Datum: shaft axis, z toward the nose, mm.
- Holds the stator and bearings of a flooded thruster motor in the middle of its duct.
- Duct: four seats at 90°, 6.6 wide, floor at z = -9.5, outer wall at radius 44.5, with radial screws (2.5 x 8) at z = -5.5.
- Stator: bore 10.06, z = -13.5 to 0.5. Its leads go forward in a 3.6 sleeve at radius 10.
- Two bearings, 7 across, flanges seated at z = 12 and -15.5.
- Turning propeller hub, 40 across, up to z = 4.
- Cable, 6.3 thick, leaves radially at z = 21.3. Its joint to the leads must be potted.
- Nose cone, 40 across, from z = 18.5: two 2.9 screws at radius 14, in pilots 7.6 across that reach into the hub to z = 17. A shaft collar, 10 across, turns at z = 13.1 to 19.1.
- 50 N ahead, 40 N astern, 0.5 N m.
- Sea water; 2,400 a year.

Stator, bearings and duct must share one axis, so I make hub, bearing tube and arms as one polycarbonate moulding. The tube's bore is moulded at 6.2 mm and reamed through to 7, which puts both bearings in line whatever the moulding shrinks.

The tube is 10 mm across, inside the stator. At its root the motor's torque gives 500/149 = 3.4 MPa. A 2.5 mm web joins it to the 40 mm hub, which starts 1 mm ahead of the propeller's.

Four foil arms stand edge-on to the flow, 3.6 mm thick, with chords from 12.6 down to 7.2. Each carries 12.5 N over 18.5 mm. Even if the foot took all the bending, that is under 13 MPa in an arm that stood straight out. The motor's torque bends each arm sideways too: 125 N mm an arm is 6.6 N at radius 19, and by the same reckoning 122/9.2 = 13 MPa. The two peak at different places on the oval and together reach 18 MPa. But the arms slope 17.2 mm over 20 mm of radius, which lengthens them and narrows their section square to the slope. Both stresses rise by 1 + 0.86² = 1.74, together to 32 MPa, just over half of polycarbonate's 60.

On the web stands a pocket over 120°, walled to z = 27. The cable joint lies inside, and resin can cover the whole jacket without reaching the collar. The cable's hole is drilled at its own 6.3 mm, so the jacket plugs it during pouring. The leads' sleeve has 0.1 mm of room all round in the web's 3.8 mm hole, where resin would run out, so sleeve and jacket are first tacked in their holes with cyanoacrylate.

The part in FreeCAD (millimetres):

```python
"""Motor base. Hub, web, bearing tube, potting pocket and arms in one moulding; the feet and the cable's hole are drilled and the tube is reamed afterwards."""

import math
import FreeCAD as App
import Part
from FreeCAD import Vector

HUB_R = 20
DRAFT = 0.7
ARM_SCREW_Z = -5.5
ARM_PILOT = 2.2
FOOT_X, FOOT_W, FOOT_H = (37.5, 44.4), 6.4, 8
ARM_PILOT_DEPTH = 5.6
ARM_ROOT, ARM_TIP, ARM_T = (19, 11.9, 12.6), (39, -5.3, 7.2), 3.6  # x, z, chord
BASE_Z, BASE_RIDGE, BASE_WALL = (5, 18.5), 11.2, 2
WEB_Z = (9.5, 12)
POST_R, POST_END, POST_STEP_R, POST_BORE = 5, -15.5, 6.2, 6.2  # the bearing tube, as moulded
COLLAR_WELL = (6, 7.6, 17)  # inner and outer radius, top
KEY_ANGLE, KEY_NOTCH = 135, 4
NOSE_SCREW_R = 14
NOSE_BOSS_Z = 17
NOSE_PILOT = 2.4
CABLE_D, CABLE_NOTCH = 6.3, 5.6  # the nose cone's notch squeezes the jacket on to a saddle in the motor base's rim
CABLE_Z = BASE_Z[1] + CABLE_NOTCH / 2
SLEEVE_SEAT = 7
END_PLAY = 0.1
COLLAR_H = 6
COLLAR_Z = WEB_Z[1] + 1 + END_PLAY
STACK_Z = (-13.5, 0.5)
LEAD_R = 10
LEAD_HOLE = 3.8
JACKET_R = 10.5
SPLICE_ARC = 120
SPLICE_R = (6.2, 16.5)
SPLICE_WALL = 1.7
SPLICE_TOP = 27
WELL_DRAFT = 1.2  # on the walls and holes under the nose
X, Z = Vector(1, 0, 0), Vector(0, 0, 1)


def polar(radius, degrees):
    return radius * math.cos(math.radians(degrees)), radius * math.sin(math.radians(degrees))


def section(points):
    """A half section through points (r, z), to revolve about z."""
    return Part.Face(Part.makePolygon([Vector(r, 0, z) for r, z in points + points[:1]]))


def around(shape, angles):
    """Copies of the shape, turned about z."""
    return [shape.rotated(Vector(), Z, angle) for angle in angles]


def drafted_block(x_min, x_max, width, z, height, draft):
    """A block on the x axis that narrows by the draft from z to z + height."""
    wires = []
    for level, inset in ((z, 0), (z + height, lean(height, draft))):
        x1, x2, y = x_min + inset, x_max - inset, width / 2 - inset
        wires.append(Part.makePolygon([Vector(*p, level) for p in ((x1, -y), (x2, -y), (x2, y), (x1, y), (x1, -y))]))
    return Part.makeLoft(wires, True, True)


def splice_plan(wall, z):
    """The potting pocket's outline at that height, less that wall."""
    inner, outer = SPLICE_R[0] + wall, SPLICE_R[1] - wall
    inner_end, outer_end = (SPLICE_ARC / 2 - math.degrees(math.asin(wall / r)) for r in (inner, outer))
    a, b, c = (Vector(*polar(outer, angle), z) for angle in (-outer_end, 0, outer_end))
    d, e, f = (Vector(*polar(inner, angle), z) for angle in (inner_end, 0, -inner_end))
    return Part.Wire([
        Part.Arc(a, b, c).toShape(), Part.LineSegment(c, d).toShape(),
        Part.Arc(d, e, f).toShape(), Part.LineSegment(f, a).toShape()])


drilled = True

(rear, front), (web_rear, web_front), (well_in, well_out, well_top) = BASE_Z, WEB_Z, COLLAR_WELL
inner, bore, middle = HUB_R - BASE_WALL, POST_BORE / 2, (web_front + POST_END) / 2
lean = lambda height, draft=DRAFT: math.tan(math.radians(draft)) * abs(height)
well_lean = lean(well_top - web_front, WELL_DRAFT)
part = section([
    (HUB_R, BASE_RIDGE), (HUB_R - lean(front - BASE_RIDGE, WELL_DRAFT), front), (inner + lean(front - web_front, WELL_DRAFT), front), (inner, web_front),
    (well_out, web_front), (well_out - well_lean, well_top), (well_in + well_lean, well_top), (well_in, web_front),
    (bore + lean(web_front - middle), web_front), (bore, middle), (bore + lean(middle - POST_END), POST_END),
    (POST_R - lean(STACK_Z[1] - POST_END), POST_END), (POST_R, STACK_Z[1]), (POST_STEP_R, STACK_Z[1]), (POST_STEP_R + lean(9), web_rear),
    (inner, web_rear), (inner + lean(web_rear - rear), rear), (HUB_R - lean(BASE_RIDGE - rear), rear)]).revolve(Vector(), Z, 360)
if drilled:
    part = part.cut(Part.makeCylinder(SLEEVE_SEAT / 2, web_front - POST_END, Vector(0, 0, POST_END)))

# four swept foil arms, each with a foot that sits in the nozzle
foils = []
for x, z, chord in (ARM_ROOT, ARM_TIP):
    foil = Part.Ellipse(Vector(x, 0, z + chord / 2), Vector(x, ARM_T / 2, z), Vector(x, 0, z))
    foils.append(Part.Wire([foil.toShape()]))
arm = Part.makeLoft(foils, True, False)
foot = [drafted_block(*FOOT_X, FOOT_W, ARM_SCREW_Z, height, DRAFT) for height in (FOOT_H / 2, -FOOT_H / 2)]
arm = arm.multiFuse(foot).removeSplitter()
if drilled:
    arm = arm.cut(Part.makeCylinder(ARM_PILOT / 2, ARM_PILOT_DEPTH, Vector(FOOT_X[1], 0, ARM_SCREW_Z), -X))
part = part.multiFuse(around(arm, (0, 90, 180, 270))).removeSplitter()

# bosses for the nose cone's screws
boss_h = NOSE_BOSS_Z - web_front
boss = Part.makeCone(3.2, 3.2 - lean(boss_h), boss_h, Vector(NOSE_SCREW_R, 0, web_front))
boss = boss.fuse(drafted_block(NOSE_SCREW_R, inner + 1, 2.4, web_front, boss_h, DRAFT)).removeSplitter()
part = part.multiFuse(around(boss, (90, 270))).removeSplitter()
pilot_h = NOSE_BOSS_Z - web_rear
pilot = Part.makeCone(NOSE_PILOT / 2, NOSE_PILOT / 2 + lean(pilot_h), pilot_h, Vector(NOSE_SCREW_R, 0, web_rear))
for hole in around(pilot, (90, 270)):
    part = part.cut(hole)

# potting pocket, closed all round to above the cable, which plugs a hole in its outer wall
splice_lean = lean(SPLICE_TOP - web_front, WELL_DRAFT)
part = part.fuse(Part.makeLoft([splice_plan(0, web_front), splice_plan(splice_lean, SPLICE_TOP)], True, True)).removeSplitter()
part = part.cut(Part.makeLoft([splice_plan(SPLICE_WALL, web_front), splice_plan(SPLICE_WALL - splice_lean, SPLICE_TOP)], True, True))
if drilled:
    part = part.cut(Part.makeCylinder(CABLE_D / 2, HUB_R - JACKET_R, Vector(HUB_R, 0, CABLE_Z), -X))

# way for the stator's lead-out; notch that drains the nose and passes the collar's key
part = part.cut(Part.makeCylinder(LEAD_HOLE / 2, web_front - web_rear, Vector(LEAD_R, 0, web_rear)))
notch = drafted_block(0, HUB_R + 2, KEY_NOTCH, COLLAR_Z + COLLAR_H / 2 - KEY_NOTCH / 2, 6, -2)
part = part.cut(notch.rotated(Vector(), Z, KEY_ANGLE)).removeSplitter()

result = part
Part.show(result)
```
